Please design the piece that fastens a sealing strip's end to the carriage of a linear slide.

The polyurethane strip, 12 mm wide and 1 mm thick, lies on an aluminium ledge 8 mm wide and 17 mm long. One end of the ledge meets an upright rib face; the other is free. Two M2.5 threads lie in the ledge on its centre line, 4 mm and 13 mm from the rib face, and the strip is punched to match. The whole travels along a slot 9 mm wide.

Above the strip there are 3 mm of room before a tooling plate, screw heads included. The strip pulls lengthwise with 10 N, or 20 N when warm. The slot's top lies open to the shop's damp and cleaning fluids. The yearly number is 2,400.

With so light a pull, pressing the strip flat on its ledge is enough, and a small plate under two screws does it. It is laser cut from 2 mm sheet, which suits 2,400 flat pieces without a stamping tool. Since it lies in the open slot, I take stainless 304 and passivate it.

The plate is 8 mm wide, like the ledge, and so keeps 0.5 mm from each side of the slot. It is 16.6 mm long, which leaves 0.2 mm to the rib face and the same at the free end. The corners are rounded by 0.5 mm.

Two holes, 9 mm apart, are countersunk to 5.6 mm. The sinks go 1.35 mm deep, so 2 mm of sheet takes the heads flush and still leaves a straight edge below them. That keeps 1 mm free under the tooling plate.

The model, in build123d:

```python
"""Strip clamp. Its top is z = 0 and its length runs along y; the origin is at its middle, 8.5 mm from the rib face."""

from build123d import *

CLEAR = {2.5: 2.9, 3: 3.4, 4: 4.5}
SINK = {2.5: 5.6, 3: 6.72}  # ISO 10642 heads
SHEET_T, SHEET_R = 2, 0.5
CLAMP_L, CLAMP_PITCH = 17, 9
RIB_W = 8
GAP_PLAY = 0.2
length = CLAMP_L
screws = 2

with BuildPart() as part:
    with BuildSketch():
        RectangleRounded(RIB_W, length - 2 * GAP_PLAY, SHEET_R)
    extrude(amount=-SHEET_T)
    with GridLocations(0, CLAMP_PITCH, 1, screws):
        CounterSinkHole(CLEAR[2.5] / 2, SINK[2.5] / 2, counter_sink_angle=90)

result = part.part
```
